Behind a stepper motor, a small circuit board reads a magnet on the shaft's end. One part must hold the board in place and cover it. Sizes in mm, from the motor's rear face and axis.

- Board 36 x 30 x 1.6, parts facing the motor, underside at z 6.4, with 2.4 holes at y ±11.
- Its wire socket, 10.7 wide and 4.3 high, faces +x; the wires leave there.
- The motor offers M3 threads at y ±23 and two 1.6 holes, 2 deep, at (20.25, 11) and (-20.25, -11).
- The motor's own socket stands at x 5 to 14, y -27 to -18.6; its plug reaches x 20.
- An outer cover leaves 12.4 of height.
- The motor is warm, about 20 K over a room of up to 40 °C.
- The sensor must stay centred on the shaft.
- 5,000 a year.

The board has to keep its place over the magnet on a warm motor, so I mould the cap in glass-filled PBT, which is stiff and holds its size. One moulding does both jobs.

Two 4.4 mm bosses hang from the roof and meet the board's back at z 8. Their 2.3 mm pegs pass through the board and are heat-staked to 4 mm heads, so the board needs no screws. Two 1.5 mm pegs under the rim enter the motor's holes and set the position; the M3 screws, in 2 mm thick ears, only clamp.

The cap is 42 x 35 mm and 10.8 mm high, with 1.5 mm walls. That leaves 1.6 mm under the outer cover and about 1 mm beside the motor's socket. A notch 12.2 mm wide lets the wires out. The outer walls lean 1°, and the cap parts at its rim.

CAD program (FreeCAD, mm):

```python
"""Encoder cap."""

import math

import FreeCAD as App
import Part
from FreeCAD import Vector

CLEAR = {2.5: 2.9, 3: 3.4, 4: 4.5}
BOARD_T = 1.6
BOARD_Z = 6.4
BOARD_HOLE_Y = 11
SOCKET = (7.5, 10.7, 4.3, 15.2)  # JST GH, 6 ways, with its plug: depth, width, height, middle from the axis
CAP_L, CAP_W, CAP_H, CAP_WALL = 42, 35, 10.8, 1.5  # it stays 1.6 clear of the cover
BOARD_BOSS_D, BOARD_HEAD_H = 4.4, 0.8  # the board lies on two bosses, whose pegs are heat-staked
CAP_SCREW_Y, CAP_EAR_D, CAP_EAR_T = 23, 8, 2
CAP_PEG = (20.25, 11, 1.5, 1.5)  # x, y, diameter, length
PEG_D = 2.3
PEG_HEAD = 4
SIDES = (1, -1)


def rounded_rectangle(at, size, radius, z):
    """A wire with round corners, centred on at, at height z."""
    x, y = size[0] / 2 - radius, size[1] / 2 - radius
    corners = [(x, y), (-x, y), (-x, -y), (x, -y)]
    arcs = [
        Part.makeCircle(radius, Vector(at[0] + cx, at[1] + cy, z), Vector(0, 0, 1), 90 * i, 90 * (i + 1))
        for i, (cx, cy) in enumerate(corners)
    ]
    edges = []
    for i, arc in enumerate(arcs):
        following = arcs[(i + 1) % 4]
        start = arc.valueAt(arc.LastParameter)
        end = following.valueAt(following.FirstParameter)
        edges += [arc, Part.LineSegment(start, end).toShape()]
    return Part.Wire(edges)


def tapered(at, size, radius, depth, angle):
    """A drafted block with round corners, largest at z = 0 if the angle is positive."""
    inset = depth * math.tan(math.radians(angle))
    bottom = rounded_rectangle(at, size, radius, 0)
    top = rounded_rectangle(at, (size[0] - 2 * inset, size[1] - 2 * inset), radius - inset, depth)
    return Part.makeLoft([bottom, top], True, True)


def cap_body(wall):
    height = CAP_H - wall
    shape = tapered((0, 0), (CAP_L - 2 * wall, CAP_W - 2 * wall), 4 - wall, height, 1)
    top_edges = [e for e in shape.Edges if e.CenterOfMass.z > height - 0.001]
    return shape.makeFillet(2.3 - wall, top_edges)


def cap_notch():
    """The wires' way out of the encoder cap."""
    return tapered((CAP_L / 2, 0), (8, SOCKET[1] + 1.5), 0.5, BOARD_Z, 3)


seat, boss, peg, head = BOARD_Z + BOARD_T, BOARD_BOSS_D / 2, PEG_D / 2, PEG_HEAD / 2
tip = BOARD_Z - BOARD_HEAD_H

ear = tapered((0, 0), (CAP_EAR_D, 2 * CAP_SCREW_Y + CAP_EAR_D), CAP_EAR_D / 2 - 0.5, CAP_EAR_T, 1)
cap = cap_body(0).fuse(ear).removeSplitter()
cap = cap.cut(cap_body(CAP_WALL))
cap = cap.cut(cap_notch())
for side in SIDES:
    cap = cap.cut(Part.makeCylinder(CLEAR[3] / 2, CAP_EAR_T, Vector(0, side * CAP_SCREW_Y, 0)))

posts = []
for side in SIDES:
    y = side * BOARD_HOLE_Y
    posts += [
        Part.makeCylinder(head, BOARD_Z - tip, Vector(0, y, tip)),
        Part.makeCylinder(peg, seat - BOARD_Z, Vector(0, y, BOARD_Z)),
        Part.makeCone(boss, boss + 0.1, CAP_H - CAP_WALL - seat, Vector(0, y, seat)),
    ]
cap = cap.multiFuse(posts).removeSplitter()

cap_pegs = [
    Part.makeCylinder(CAP_PEG[2] / 2, CAP_PEG[3], Vector(side * CAP_PEG[0], side * CAP_PEG[1], -CAP_PEG[3]))
    for side in SIDES
]
cap = cap.multiFuse(cap_pegs).removeSplitter()

result = cap
Part.show(result)
```
